The brush roller of a vacuum robot is driven by a small motor through two gear stages. Needed: the gear on the motor's shaft, 50,000 a year. Datum: shaft axis and motor face, z away from the motor.

- Shaft 2.3 mm, with a flat 0.5 mm deep that starts at z 2.9; the shaft is full round below.
- It meshes with an acetal gear of module 0.6, 46 teeth, 20 degrees, profile shift -0.3, at a centre distance of 18.3 mm. That gear's teeth lie from z 2.9 to 6.9.
- A stop stands at z 7.3.
- Two screw heads, 5 mm across, sit 8 mm either side of the axis, up to z 4.4.
- The motor turns at about 8,000 rpm. The roller may stall at 0.25 N m, seven turns of the motor to one of the roller.
- Greased, closed case. Low noise matters.

The centre distance sets the count: 2 x 18.3 / 0.6 - 46 = 15 teeth. Fifteen standard teeth would be undercut at 20 degrees, so they get a shift of +0.3, which also matches the mate's -0.3. The tip circle comes to 10.56 mm and clears the screw heads by 0.2 mm.

A stall loads the motor with 0.25 / 7 = 0.036 N m, or 8 N at the 4.5 mm pitch radius. On a 4 mm face that bends a tooth with about 9 MPa, which nylon carries. PA6 against acetal also wears better than either against itself, and runs more quietly than metal.

The bore is 2.27 mm, a light press, and its flat takes the torque. A chamfer at the lower face leads the shaft in. The lower end stops about where the shaft's flat begins, and the stop above leaves 0.4 mm, so it needs no glue. All its teeth form in one half of the mould.

The part in build123d (millimetres):

```python
"""Roller pinion."""

import math
from build123d import *

DRAFT = 0.6
ROLLER_STAGES = [(0.6, 15, 46), (0.8, 14, 32)]
SHIFT, BACKLASH = 0.3, 0.18  # in modules
LOW_PLANE = 2.9
FACE = 4
SHAFT_FLAT = 0.5
SIDES = (-1, 1)


def polar(r, angle, centre=(0, 0)):
    return centre[0] + r * math.cos(math.radians(angle)), centre[1] + r * math.sin(math.radians(angle))


def rect(x0, x1, y0, y1, r=0):
    with BuildSketch() as sketch:
        with Locations(((x0 + x1) / 2, (y0 + y1) / 2)):
            Rectangle(abs(x1 - x0), abs(y1 - y0))
        if r:
            fillet(sketch.vertices(), r)
    return sketch.sketch


def disc(d, centre=(0, 0)):
    with BuildSketch() as sketch:
        with Locations(centre):
            Circle(d / 2)
    return sketch.sketch


def prism(sketch, start, end, draft=DRAFT, plane=Plane.XY):
    """The sketch extruded from start to end, narrowing by the draft on its way."""
    solids = []
    for face in sketch.faces():
        face, way = face if face.normal_at().Z > 0 else -face, Vector(0, 0, abs(end - start))
        solid = Solid.extrude_taper(face, way, draft) if draft else Solid.extrude(face, way)
        solids.append(plane.location * Pos(0, 0, start) * (solid if end > start else solid.mirror(Plane.XY)))
    return solids[0] if len(solids) == 1 else Compound(solids)


def cones(points, d, start, end, draft=DRAFT, plane=Plane.XY):
    """Round posts from start to end, d across at the end."""
    way, length = plane.z_dir * math.copysign(1, end - start), abs(end - start)
    feet = [Plane(plane.from_local_coords((x, y, start)), z_dir=way) for x, y in points]
    wider = length * math.tan(math.radians(draft))
    return [Solid.make_cone(d / 2 + wider, d / 2, length, foot) if draft else Solid.make_cylinder(d / 2, length, foot) for foot in feet]


def pad(sketch, start, end, draft=DRAFT, plane=Plane.XY):
    add(prism(sketch, start, end, draft, plane))


def pocket(sketch, start, end, draft=DRAFT, plane=Plane.XY):
    add(prism(sketch, start, end, draft, plane), mode=Mode.SUBTRACT)


def holes(points, d, start, end, draft=0, plane=Plane.XY):
    add(cones(points, d, start, end, draft, plane), mode=Mode.SUBTRACT)


def gear_outline(module, teeth, shift):
    """Involute teeth, 20 degrees, with the first one on +x."""
    pressure, pitch = math.radians(20), module * teeth / 2
    base, root, tip = pitch * math.cos(pressure), pitch + module * (shift - 1.25), pitch + module * (shift + 1)
    involute = lambda r: math.tan(angle := math.acos(min(base / r, 1))) - angle
    half = lambda r: math.degrees((math.pi / 2 + 2 * shift * math.tan(pressure) - BACKLASH / 2) / teeth + involute(pitch) - involute(r))
    start = max(base, root)
    with BuildSketch() as sketch:
        with BuildLine():
            for k in range(teeth):
                turn, step = k * 360 / teeth, 360 / teeth
                for side in SIDES:
                    ThreePointArc(*[polar(r, turn + side * half(r)) for r in (start, 0.6 * start + 0.4 * tip, tip)])
                Line(polar(tip, turn - half(tip)), polar(tip, turn + half(tip)))
                gap = [polar(r, angle) for r, angle in ((start, turn + half(start)), (root, turn + half(start)), (root, turn + step - half(start)), (start, turn + step - half(start)))]
                Polyline(*(gap if start > root + 1e-6 else gap[1:3]))
        make_face()
    return sketch.sketch


stage = ROLLER_STAGES[0]
shaft = 2.3

with BuildPart() as pinion:
    pad(gear_outline(stage[0], stage[1], SHIFT), LOW_PLANE, LOW_PLANE + FACE, 0)
    pocket(disc(shaft - 0.03) & rect(-shaft, shaft / 2 - SHAFT_FLAT - 0.01, -shaft, shaft), LOW_PLANE, LOW_PLANE + FACE, 0)
    holes([(0, 0)], shaft - 0.4, LOW_PLANE, LOW_PLANE + 0.4, 45)

result = pinion.part
```
